A gearbox takes its drive from a plain motor shaft without a key. The part wanted here connects that shaft to the sun gear and must let go again when the motor is changed. Datum: the motor's flange face, positive toward the gears.

- Motor shaft Ø24 k6, reaching to 50.
- Sun gear: shank Ø18.04 × 11.5, shoulder end at 62.5.
- Seal for a Ø40 shaft, from 23 to 30.
- Ball bearing, bore 35, from 32 to 46, held on the part by a circlip.
- Free chamber of Ø64 from 1 to 4 and Ø80 from 4 to 23. A Ø12 tool hole enters it from the side, at 11 and 19 mm above the axis.
- Carrier bore Ø34 from 55 on. Turning thrust washers begin at 62.9 and come within 14.1 mm of the axis.
- 38 Nm peak, both ways; 3,000 rpm, balance grade G 2.5.
- 1,500 a year.

With no key to use, friction must carry 38 Nm, and one screw has to make and release it through the tool hole. I turn the hub from 42CrMo4, which stands the clamp's bending and can be hardened at the seal.

The first 18 mm are Ø56 and slit 1.5 mm wide. A cross slit behind them frees half of the ring, so it closes without distorting the seal land. An M8 × 25 screw of class 12.9 lies across the slit in line with the tool hole. At 28 kN it should grip with about 125 Nm, to be tested.

The Ø40 land, the Ø35.01 bearing seat and both bores are ground. The sun's shank is pressed into Ø18 with 0.04 mm.

The nose is Ø32, 1 mm clear of the carrier all round. Its 3 mm chamfer keeps it off the thrust washers.

Slits and screw put the hub out of balance. A flat 23.4 mm from the axis offsets them and can be skimmed for the last grams.

The part in build123d (millimetres):

```python
"""Clamp hub.

z = 0 is its motor end, 2 mm from the motor's flange face; Z points to the gears and Y up.
"""

from math import radians, tan
from build123d import *

SEAT = 0.01
CLEAR = {3: 3.4, 4: 4.5, 5: 5.5, 8: 9, 10: 11, 12: 13.5}
X_HUB = 2
X_SUN = 51
B6007 = (35, 62, 14)
INPUT_SEAL = (40, 55, 7)
X_INPUT_BEARING = 32


def half_section(outside, inside=None):
    """The half section between two turned contours."""
    points = [*outside, *reversed(inside or [(0, outside[0][1]), (0, outside[-1][1])])]
    with BuildSketch() as section:
        Polygon(*[(d / 2, z) for d, z, *_ in points], align=None)
        for d, z, *corner in points:
            if corner:
                vertex = section.vertices().sort_by_distance((d / 2, z, 0))[0]
                (chamfer if corner[0][0] == "C" else fillet)(vertex, float(corner[0][1:]))
    return Plane.XZ * section.sketch


def groove_section(d, start, end, to):
    return half_section([(max(d, to), start), (max(d, to), end)], [(min(d, to), start), (min(d, to), end)])


class Drilled(BasePartObject):
    """A hole down from the workplane that ends in the drill's point, or flat."""

    def __init__(self, d, depth, flat=False):
        point = 0 if flat else d / 2 / tan(radians(70))
        super().__init__(Solid.revolve(half_section([(d, -depth), (d, 0)], [(0, -depth - point), (0, 0)]).face(), 360, Axis.Z), mode=Mode.SUBTRACT)


def facing(point, normal):
    return Plane(origin=point, z_dir=normal)


SHAFT_D = 24
CLIP_35 = (33, 1.5, 3.9)
GROOVE_PLAY = 0.1
INPUT_CLIP_AT = X_INPUT_BEARING + B6007[2]
CLAMP_D, CLAMP_L, CLAMP_Y, CLAMP_SEAT, CLAMP_SINK_D, SLIT = 56, 18, 19, 7, 14, 1.5
SUN_SHANK = 18
SUN_SHANK_L = 11.5
HUB_NOSE = 32
NOSE_TAPER = 3
HUB_FILLET = 0.8
NOSE_RELIEF = 3  # clears the planets' rear thrust washers, which overhang the carrier's bore
BALANCE_FLAT, BALANCE_ANGLE = 23.4, 246  # offsets the slits and the screw's seat, with the screw in place
HUB_BORE = SHAFT_D + 0.03  # F7 on the standard shaft end
HUB_L, HUB_STEP = X_SUN + SUN_SHANK_L - X_HUB, X_SUN - X_HUB
HUB_OUTSIDE = [(CLAMP_D, 0, "C0.5"), (CLAMP_D, CLAMP_L), (INPUT_SEAL[0], CLAMP_L), (INPUT_SEAL[0], X_INPUT_BEARING - X_HUB, "C0.8"), (B6007[0] + SEAT, X_INPUT_BEARING - X_HUB),
               (B6007[0] + SEAT, HUB_STEP), (HUB_NOSE, HUB_STEP + NOSE_TAPER, "R2"), (HUB_NOSE, HUB_L, f"C{NOSE_RELIEF}")]
HUB_INSIDE = [(HUB_BORE, 0, "C0.8"), (HUB_BORE, HUB_STEP, f"R{HUB_FILLET}"), (SUN_SHANK, HUB_STEP), (SUN_SHANK, HUB_L, "C0.5")]
HUB_GROOVE = (CLIP_35[0], INPUT_CLIP_AT - X_HUB, INPUT_CLIP_AT - X_HUB + CLIP_35[1] + GROOVE_PLAY)

with BuildPart() as hub:
    revolve(half_section(HUB_OUTSIDE, HUB_INSIDE), Axis.Z)
    revolve(groove_section(*HUB_GROOVE, CLAMP_D), Axis.Z, mode=Mode.SUBTRACT)
    Box(SLIT, CLAMP_D, CLAMP_L, align=(Align.CENTER, Align.MIN, Align.MIN), mode=Mode.SUBTRACT)
    with Locations((0, 0, CLAMP_L)):
        Box(CLAMP_D, CLAMP_D, SLIT, align=(Align.CENTER, Align.MIN, Align.MIN), mode=Mode.SUBTRACT)
    with BuildSketch(Plane.YZ.offset(CLAMP_SEAT)):
        SlotCenterPoint((CLAMP_D / 2, CLAMP_L / 2), (CLAMP_Y, CLAMP_L / 2), CLAMP_SINK_D)
    extrude(amount=CLAMP_D / 2, mode=Mode.SUBTRACT)
    with Locations(facing((CLAMP_D / 2, CLAMP_Y, CLAMP_L / 2), (1, 0, 0))):
        Drilled(CLEAR[8], CLAMP_D / 2, flat=True)
        Drilled(8, CLAMP_D, flat=True)
    with PolarLocations(BALANCE_FLAT, 1, BALANCE_ANGLE):
        Box(CLAMP_D, CLAMP_D, CLAMP_L, align=(Align.MIN, Align.CENTER, Align.MIN), mode=Mode.SUBTRACT)

result = hub.part
```
